This cover hides the motor that swings a desktop robot's arm, and rides with it up and down a column. x runs forward from the column's axis, z up from the bench.

- Column front: 72 mm radius.
- Motor at x = 128.5: 60 mm square, corners on a 79 mm circle, up to z = 243.5; encoder 44 mm across, up to 268.5.
- Drive board with plugs: x = 78.6 to 106, y = ±28, up to z = 286.
- Platform under them: z = 136 to 146, front radius 47 about x = 121.5, with 3.4 mm holes at (96, ±39), reached from below.
- Bracket wall: x = 69 to 86, y = ±50, up to z = 164; a 15 by 1.5 mm cable crosses its top at y = 34.
- Swinging arm: top at z = 134.

The front must mark where the arm points straight. Buffers stop the lift at 140 m/s². Indoors, 1,000 yearly.

A hood that drops over everything from above suits this stack, and at this volume PC-ABS moulding pays. Walls are 2.5 mm, and 3.3 mm where the roof steps down to its recess, with 0.6° of draft. The front radius of 50 mm leaves 0.4 mm round the platform and about 1.3 mm at the motor's upper corners. Behind, a 74 mm hollow clears the column by 2 mm; the rim ends 1 mm above the arm.

No screw shows. Two bosses under the roof, at (96, ±39), take M3 heat-set inserts, for long spacers screwed on from under the platform. The hood weighs roughly 0.2 kg, so a buffer stop loads them with 0.2 × 140 = 28 N.

The notch for the bracket leans by 3°, so that the mould's halves can shut there without scraping. Its top, at z = 164.5, clears the bracket by 0.5 mm, because the spacers already set the hood's height: with no gap, a hood moulded slightly long, or grown warm, would stand on the bracket and strain its bosses. Over the 117 mm from the bosses down to the notch, 30 °C of warmth lengthens the plastic about 0.2 mm more than the metal, which leaves 0.3 mm for the moulding. A small way above it passes the cable. Arrowheads and dashes, 0.3 mm deep, mark straight ahead. The roof has a recess in its sloping front and three grooves below its edge. Mark and grooves would lock the hood in a plain two-part mould, so slides must shape the outside there and draw back before the hood comes out.

The model, in build123d:

```python
"""Shoulder cover."""

import math
from functools import cache
from build123d import *

SHOULDER_X, LINK = 128.5, 200
ELBOW_X = SHOULDER_X + LINK
WALL, DRAFT = 2.5, 0.6
INSIDE_R, BOSS_ROOT_R = WALL / 2, 0.7  # where walls meet inside a cover
SHUT_OFF = 3  # the least lean of an edge at which a mould's halves slide shut
SLOPE = 10  # of the roof's front, in degrees
PANEL_R = 72
GROOVES, GROOVE_W, GROOVE_DEEP, ROOF_EDGE = (6.5, 10.5, 14.5), 1.2, 0.6, 1.2
HOOD_X, HOOD_R, HOOD_BACK, HOOD_Z, HOOD_ROOF = 121.5, 50, 68, 135, 296
TRAY_X, TRAY_DEEP, TRAY_CORNER = HOOD_X + 3, 12, 2  # the recess in the shoulder cover's roof; its depth
MARK_Z, MARK_DEEP, MARK_DASH, MARK_PITCH, MARK_ARROW = 153, 0.3, (1.2, 2.6), 4.2, (4, 12, 10)  # the shoulder's zero mark
CROSS_X = (69, 86)
CROSS_Z = (120.5, 164)
PLATFORM_Z, PLATFORM_T, PLATFORM_Y = 136, 10, 44
HOOD_POST, HOOD_POST_L = (96, 39), 135
HOOD_WAY = (25.5, 42.5, 168)  # cable notch in the cover's back: y from, y to, top
NOTCH_GAP = 0.5  # over the bracket, so that the cover stands on its spacers alone
SHOULDER_Z = PLATFORM_Z + PLATFORM_T
X, Y, Z = Vector(1, 0, 0), Vector(0, 1, 0), Vector(0, 0, 1)
UP_FROM = (Align.CENTER, Align.CENTER, Align.MIN)


def facing(way, points):
    """Places whose z points that way."""
    return [Plane(tuple(p), z_dir=way).location for p in points]


def both_sides(*points):
    return [(x, s * y, z) for x, y, z in points for s in (1, -1)]


def bore(spots, d, low, high):
    """Cuts a hole at each place, between two heights along its z."""
    with Locations(*[s * Pos(0, 0, low) for s in spots]):
        Cylinder(d / 2, high - low, align=UP_FROM, mode=Mode.SUBTRACT)


def tan(degrees):
    return math.tan(math.radians(degrees))


def under_roof(crease, roof, depth=0.0):
    """All that lies depth or more under a roof that is level up to its crease and falls from there."""
    z = roof - depth
    with BuildPart() as room:
        with BuildSketch(Plane.XZ):
            Polygon((-100, 0), (crease + 100, 0), (crease + 100, z - 100 * tan(SLOPE)), (crease, z), (-100, z), align=None)
        extrude(amount=100, both=True)
    return room.part


def roof_edges(form, crease, roof):
    """The rim of the roof."""
    roofs = [f for f in form.faces().filter_by(GeomType.PLANE) if f.normal_at().Z > 0.9 and f.center().Z > roof - 12]
    return [e for f in roofs for e in f.edges() if abs(e.center().X - crease) > 0.01]


def hood_outline(inset):
    """The shoulder cover's plan: round in front, hollow behind to clear the column."""
    with BuildSketch() as outline:
        with Locations((HOOD_X, 0)):
            Circle(HOOD_R - inset)
            Rectangle(HOOD_X - HOOD_BACK - inset, 2 * (HOOD_R - inset), align=(Align.MAX, Align.CENTER))
        Circle(PANEL_R + 2 + inset, mode=Mode.SUBTRACT)
    return outline.sketch


@cache
def hood_form(inset=0.0):
    with BuildPart() as form:
        loft([Pos(0, 0, z) * hood_outline(inset + (z - HOOD_Z) * tan(DRAFT)) for z in (HOOD_Z - inset, HOOD_ROOF + 2)], ruled=True)
        add(under_roof(HOOD_X, HOOD_ROOF, inset), mode=Mode.INTERSECT)
    return form.part


def roof_band(crease, roof, upper, lower):
    """The layer between two depths under a roof."""
    return under_roof(crease, roof, upper) - under_roof(crease, roof, lower)


def grooved(form, core, crease, roof):
    """The hood's outside with its roof's edge rounded and three grooves under it, down to core."""
    grooves = [roof_band(crease, roof, depth - GROOVE_W / 2, depth + GROOVE_W / 2) - core for depth in GROOVES]
    with BuildPart() as tower:
        add(form)
        fillet(roof_edges(tower, crease, roof), ROOF_EDGE)
        add(grooves, mode=Mode.SUBTRACT)
    return tower.part


def hood_plain_back():
    """The grooves stop where the cover faces the column."""
    return Pos(0, 0, HOOD_ROOF) * Box(2 * (PANEL_R + 5), 2 * (HOOD_R - 4), 80, mode=Mode.PRIVATE)


@cache
def hood_skin():
    return grooved(hood_form(), hood_form(GROOVE_DEEP) + hood_plain_back(), HOOD_X, HOOD_ROOF)


def hood_tray(grow=0.0):
    """The recess in the sloping part of the shoulder cover's roof, or all that lies within grow of it."""
    rim = HOOD_R - WALL - (HOOD_ROOF - HOOD_Z) * tan(DRAFT)
    with BuildPart() as tray:
        for z in (HOOD_ROOF - TRAY_DEEP - grow, HOOD_ROOF + 3):
            wider = grow + (z - HOOD_ROOF) * tan(DRAFT)
            with BuildSketch(Plane((HOOD_X, 0, z))) as plan:
                Circle(rim + wider)
                between_x(TRAY_X - HOOD_X - wider, HOOD_R)
                fillet(plan.vertices().group_by(Axis.X)[0], TRAY_CORNER + wider)
        loft(ruled=True)
        fillet(tray.edges().group_by(Axis.Z)[0], INSIDE_R + grow)
    return tray.part


def hood_room():
    """The shoulder cover's inside: high between its straight sides, and low under the recess."""
    step_x, high, low = HOOD_X - 0.3, HOOD_ROOF - WALL, HOOD_ROOF - TRAY_DEEP - WALL
    with BuildPart() as room:
        for z in (HOOD_Z - WALL, high):
            with BuildSketch(Plane.XY.offset(z)) as plan:
                add(hood_outline(WALL + (z - HOOD_Z) * tan(DRAFT)))
                fillet(near(plan.vertices().group_by(Axis.X)[0], lambda v: abs(v.Y) > PLATFORM_Y), INSIDE_R)
        loft(ruled=True)
        with BuildSketch(Plane.XZ) as step:
            Polygon((step_x, high), (step_x + (high - low) * tan(DRAFT), low), (ELBOW_X, low), (ELBOW_X, high), align=None)
            fillet(step.vertices().group_by(Axis.Y)[0].sort_by(Axis.X)[0], INSIDE_R + WALL)
        extrude(amount=HOOD_R, both=True, mode=Mode.SUBTRACT)
        blend = near(room.edges().filter_by(Axis.Y), lambda e: e.center().Z < high - 1)
        fillet(near(room.edges(), lambda e: e.bounding_box().min.Z > low - 0.01 and e not in blend), INSIDE_R)
    return room.part


def near(items, test):
    return [item for item in items if test(item)]


def hood_openings():
    """The notch for the bracket, and the way for the cables; both narrow upward."""
    low, high, edge = HOOD_Z - 5, CROSS_Z[1] + NOTCH_GAP, CROSS_X[1] + 0.2
    with BuildPart() as openings:
        with BuildSketch(Plane.XZ):  # the notch's edge leans for the mould's shut-off
            Polygon((0, low), (edge + (high - low) * tan(SHUT_OFF), low), (edge, high), (0, high), align=None)
        extrude(amount=HOOD_R + 5, both=True)
        near_y, far_y, top = HOOD_WAY
        with BuildSketch(Plane.YZ):
            Polygon((near_y, CROSS_Z[1]), (far_y, CROSS_Z[1]), (far_y - 0.4, top), (near_y + 0.4, top), align=None)
        extrude(amount=CROSS_X[1])
    return openings.part


def zero_mark():
    """A dashed line between two arrowheads, by which the swinging arm is set straight."""
    tip, back, high = MARK_ARROW
    with BuildPart() as mark:
        with BuildSketch(Plane((HOOD_X, 0, MARK_Z), x_dir=Y, z_dir=X)):
            Polygon((tip, 0), (back, -high / 2), (back, high / 2), align=None)
            mirror(about=Plane.YZ)
            with GridLocations(0, MARK_PITCH, 1, 5):
                Rectangle(*MARK_DASH)
        extrude(amount=HOOD_R + 1)
        add(hood_form(MARK_DEEP), mode=Mode.SUBTRACT)
    return mark.part


def between_x(low, high, wide=LINK, mode=Mode.INTERSECT):
    """A rectangle about the x axis, in the sketch at hand."""
    with Locations(((low + high) / 2, 0)):
        Rectangle(high - low, wide, mode=mode)


with BuildPart() as cover:
    add(hood_skin())
    add([hood_room(), hood_tray()], mode=Mode.SUBTRACT)
    add(hood_openings(), mode=Mode.SUBTRACT)
    add(zero_mark(), mode=Mode.SUBTRACT)
    bosses = facing(Z, both_sides((*HOOD_POST, SHOULDER_Z + HOOD_POST_L)))
    with Locations(*bosses):
        Cone(3.9, 4.1, HOOD_ROOF - SHOULDER_Z - HOOD_POST_L - 1, align=UP_FROM)
    fillet(near(cover.edges().filter_by(GeomType.CIRCLE), lambda e: abs(e.center().Z - HOOD_ROOF + WALL) < 0.01 and e.is_closed), BOSS_ROOT_R)
    bore(bosses, 4, 0, 7)  # for heat-set inserts
    with Locations(*bosses):
        Cone(1.9, 1.7, HOOD_ROOF - WALL - SHOULDER_Z - HOOD_POST_L, align=UP_FROM, mode=Mode.SUBTRACT)

result = cover.part
```
